The right-hand pole of a changeover relay needs a spring that carries its moving contact and 5 A at 250 V AC, in 55 °C air; 2,000,000 are needed a year. With the armature pulled in, and measured from its hinge, a plastic carrier holds the spring in an upright plane 3.35 mm forward, enclosing it from 7.6 below to 3.1 below and only backing it from 3.1 below to 1.1 above; the contact, with a 1.2 mm shank and 2.4 mm heads, sits 18.3 below and 2.8 forward if the spring is still bent as it is at rest, pressed on the closed contact in front, and a lead with a 0.8 mm conductor is soldered on 2.4 above, 1.3 nearer the relay's middle than the contact. The carrier swings the contact position by 1.1 mm, of which 0.25 is spent relaxing off the closed contact, 0.55 crossing the gap and 0.3 pressing on the other, and each closed contact wants between 0.1 and 0.3 N.

Travel and force set the stiffness. Spring-hard phosphor bronze, 2.4 × 0.25 mm and free for 10.7 mm, gives 3 × 110,000 × 0.0031 / 10.7³ = 0.84 N/mm. That makes 0.21 N from 0.25 mm of preload and 0.25 N from 0.3 mm of overtravel. At the carrier's edge the stress is 0.25 × 10.7 / 0.025 = 107 MPa, low for this strip.

The blade is stamped in one piece with its solder tab. A 12-degree joggle just below the carrier moves the blade back 0.54 mm, in line with where the contact lies when pressed on the one in front. With both bends at 12 degrees, though, the blade would only touch that contact, with no force, and would press on the other with 0.55 × 0.84 = 0.46 N, which is too much. So the lower bend is 13.9 degrees: over the 7.5 mm from there down to the contact, the extra 1.9 degrees set it 0.25 mm forward. The tab is 1.9 mm wide, stepped 1.3 mm inboard to meet the lead, with a 1.0 mm eye. The step's edges face down and up, so the plastic keys the blade both ways; 2.5 mm of height between them keeps it wide.

The tab carries 5 / (1.9 × 0.25) = 10.5 A/mm², so its heating is to be tested.

The model, in build123d:

```python
"""Right blade, upright as when pulled in, with its lower end free, as it is made.

The origin is under the relay's middle, level with the tips of its pins; the front is toward -x.
The hinge, from which the brief measures, is at x = -4, z = 34.1.
"""

from math import radians, tan
from build123d import *

PIN_T = 0.5
POLE_Y = 13.2 / 2
NC_X = -9.7
TAB_Y, TAB_W, WIRE_HOLE = 5.3, 1.9, 1.0  # the blades' tabs stand inboard, 4 mm or more from the iron
WIDTH = 21
PLAY = 0.1
HINGE_X = -4.0
YOKE_TOP = 34.1
STROKE = 3.5
PIVOT = (HINGE_X, 0, YOKE_TOP)
REST = Pos(PIVOT) * Rot(0, STROKE, 0) * Pos(PIVOT).inverse()
CARRIER_FRONT = -9.2
CONTACT_Z = 16.0
CONTACT_H = 0.7
CONTACT_SHANK = 1.2
BLADE_T, BLADE_W, BLADE_X, BLADE_TOP = 0.25, 2.4, -7.35, 37.4
JOGGLE = 12
JOGGLE_R = 1.0
JOGGLE_Z = 25.8
BLADE_FREE = 1.9  # the free end leans forward by this; pushed back to BLADE_TIP, it presses 0.21 N on the front contact
BLADE_EYE_Z = BLADE_TOP - 0.9
KEY_Z = (27.5, 30.0)  # the step to the tab keys the blade in the carrier
BLADE_TIP = (REST.inverse() * Pos(NC_X + (PIN_T + BLADE_T) / 2 + 2 * CONTACT_H, 0, CONTACT_Z)).position
SIDES = (-1, 1)


def rounded(corners):
    with BuildSketch() as sketch:
        Polygon(*[c[:2] for c in corners], align=None)
        for x, y, r in corners:
            if r:
                fillet(sketch.vertices().sort_by_distance((x, y, 0))[0], r)
    return sketch.sketch


def pierced(corners, holes):
    """A blank with round holes (x, y, diameter)."""
    with BuildSketch() as sketch:
        add(rounded(corners))
        for x, y, d in holes:
            with Locations((x, y)):
                Circle(d / 2, mode=Mode.SUBTRACT)
    return sketch.sketch


JOGGLE_END = JOGGLE_Z - (BLADE_TIP.X - BLADE_X) / tan(radians(JOGGLE))
BLADE_END = BLADE_TIP.Z - 1.5
BLADE_LINE = [(BLADE_X, BLADE_TOP), (BLADE_X, JOGGLE_Z), (BLADE_TIP.X, JOGGLE_END),
              (BLADE_TIP.X - JOGGLE_END * tan(radians(BLADE_FREE)), 0)]  # runs on past the tip, where the outline cuts it


def blade_outline(side):
    """Its two edges as (y, z) from tip to tab, the -y edge first, and its holes."""
    edges = [[(side * (POLE_Y + e * BLADE_W / 2), z, r) for z, r in ((BLADE_END, 0.8), (step, 0.2))] +
             [(side * (TAB_Y + e * TAB_W / 2), z, r) for z, r in ((step, 0.2), (BLADE_TOP, 0.8))] for e, step in zip(SIDES, KEY_Z)]
    return *edges[::side], [(side * POLE_Y, BLADE_TIP.Z, CONTACT_SHANK + PLAY), (side * TAB_Y, BLADE_EYE_Z, WIRE_HOLE)]


side = -1

low, high, holes = blade_outline(side)
with BuildPart() as blade:
    with BuildSketch(Plane.XZ):
        with BuildLine():
            FilletPolyline(*BLADE_LINE, radius=JOGGLE_R + BLADE_T / 2)
        trace(line_width=BLADE_T)
    extrude(amount=WIDTH / 2, both=True)
    with BuildSketch(Plane.YZ):
        add(pierced([*high, *reversed(low)], holes))
    extrude(amount=CARRIER_FRONT, mode=Mode.INTERSECT)

result = blade.part
```
